Space is the difficulty with this wheel, the last but one in a steering servo's reduction. Heights are from the servo's base.

Below it, the rim of the motor's can (Ø17.5, axis 13.26 mm away) ends at 19.7 mm. Above it, the next wheel's underside is at 21.8 mm. Its driver is a pinion of 12 teeth, module 0.3, 20°, shift +0.55, whose axis is 6.63 mm away and whose teeth run from 19.5 to 21.8 mm.

It is fixed on a hardened pinion of 12 teeth, module 0.3, shift +0.8, whose teeth are ground down to Ø4.2 mm from 19.9 mm to its end at 21.5 mm. The wheel goes on from above and rests on the full teeth.

It passes 0.57 N·m at stall, reversing, at up to 550 rpm, greased. Steering play matters here. Quantity: 1,500 a year.

Between can and upper wheel there are 2.1 mm. I use 1.6 of them, from 19.9 to 21.5 mm, which leaves 0.2 mm below and 0.3 mm above. The wheel overlaps the can's rim by about 0.5 mm in plan, so the lower gap is needed.

The centre distance suits 31 teeth with a shift of +0.1. At stall they carry 0.57 / 4.65 mm = 123 N, or 123 / (1.6 × 0.3) = 256 MPa before the tooth's form, and roughly three times that with it. So the wheel is of 16MnCr5: turned, broached, hobbed and case-hardened.

The toothed hole takes the torque from tooth to tooth. Arcs of Ø4.18 press on the Ø4.2 stub and centre it, and lands reach in to Ø3.8. A countersink in the lower face starts the stub.

The teeth are thinned by only 0.02 mm: enough for some run-out, and little play at the steering. The upper face has a recess of Ø7.8, 0.3 mm deep.

The part in CadQuery (millimetres):

```python
"""Wheel 4, counted from the motor. Its underside is drawn at z = 0, which is 19.9 above the servo's base."""

from math import acos, cos, degrees, pi, radians, sin, tan
import cadquery as cq

Z_MOTOR = 19.7
PRESSURE_ANGLE, BACKLASH = 20, 0.008  # each gear's share of the backlash; with the pins' play, under 0.5 degrees at the output
SLOW_BACKLASH = 0.02  # the pressed-on wheels take more, for their run-out; least near the output


class Gear:
    def __init__(self, module, teeth, shift, backlash=BACKLASH):
        self.module, self.teeth, self.shift, self.backlash = module, teeth, shift, backlash


CAN_ROOM = 0.2  # wheel 4 runs over the rim of the motor's can
WHEEL = Gear(0.3, 31, 0.1, SLOW_BACKLASH)
WHEEL_LOW, WHEEL_HIGH = Z_MOTOR + CAN_ROOM, 21.5
PINION = Gear(0.3, 12, 0.8)
STUB_D = 4.2  # the pinion's teeth are ground down to this where they pass through the wheel
STUB_LAND = 3.8  # the wheel's toothed hole reaches between them down to this
PRESS = 0.02
RECESS = (7.8, 0.3)  # diameter and depth in the wheel's upper face


def polar(radius, angle):
    return radius * cos(radians(angle)), radius * sin(radians(angle))


def involute(angle):
    return tan(angle) - angle


def tip_radius(gear):
    return gear.module * (gear.teeth / 2 + 1 + gear.shift)


def root_radius(gear):
    return gear.module * (gear.teeth / 2 - 1.25 + gear.shift)


def half_tooth(gear, radius):
    """Half the angle that a tooth spans at that radius, in degrees."""
    alpha, pitch = radians(PRESSURE_ANGLE), gear.module * gear.teeth / 2
    thickness = gear.module * (pi / 2 + 2 * gear.shift * tan(alpha)) - gear.backlash
    return degrees(thickness / (2 * pitch) + involute(alpha) - involute(acos(min(1, pitch * cos(alpha) / radius))))


def teeth_outline(gear):
    """Involute teeth with rounded roots; the first tooth points along +X."""
    tip, root, step = tip_radius(gear), root_radius(gear), 360 / gear.teeth
    foot = max(gear.module * gear.teeth / 2 * cos(radians(PRESSURE_ANGLE)), root + 0.25 * gear.module)
    middle = (foot + tip) / 2
    at_foot, at_middle, at_tip = [half_tooth(gear, r) for r in (foot, middle, tip)]
    outline = cq.Workplane("XY").moveTo(*polar(foot, -at_foot))
    for k in range(gear.teeth):
        a = k * step
        outline = (
            outline.threePointArc(polar(middle, a - at_middle), polar(tip, a - at_tip))
            .threePointArc(polar(tip, a), polar(tip, a + at_tip))
            .threePointArc(polar(middle, a + at_middle), polar(foot, a + at_foot))
            .threePointArc(polar(root, a + step / 2), polar(foot, a + step - at_foot))
        )
    return outline.close()


def stub_hole_outline(gear):
    """The wheel's toothed hole. Its gaps end in arcs of one circle, which the ground stub presses on and centres."""
    land, seat, step = STUB_LAND / 2, (STUB_D - PRESS) / 2, 360 / gear.teeth
    at_land, at_seat = half_tooth(gear, land), half_tooth(gear, seat)
    outline = cq.Workplane("XY").moveTo(*polar(land, -at_land))
    for k in range(gear.teeth):
        a = k * step
        outline = (
            outline.lineTo(*polar(seat, a - at_seat))
            .threePointArc(polar(seat, a), polar(seat, a + at_seat))
            .lineTo(*polar(land, a + at_land))
        )
        if k < gear.teeth - 1:
            outline = outline.lineTo(*polar(land, a + step - at_land))
    return outline.close()


face = WHEEL_HIGH - WHEEL_LOW
diameter, depth = RECESS
wheel = teeth_outline(WHEEL).extrude(face).cut(stub_hole_outline(PINION).extrude(face))
wheel = wheel.cut(cq.Workplane("XY", origin=(0, 0, face)).circle(diameter / 2).extrude(-depth))

# A 45 degree chamfer at the mouth of the hole, where the stub goes in
size = (STUB_D - STUB_LAND) / 2
lead_in = cq.Solid.makeCone(STUB_LAND / 2 + size, STUB_LAND / 2, size)

result = wheel.cut(cq.Workplane(obj=lead_in))
```
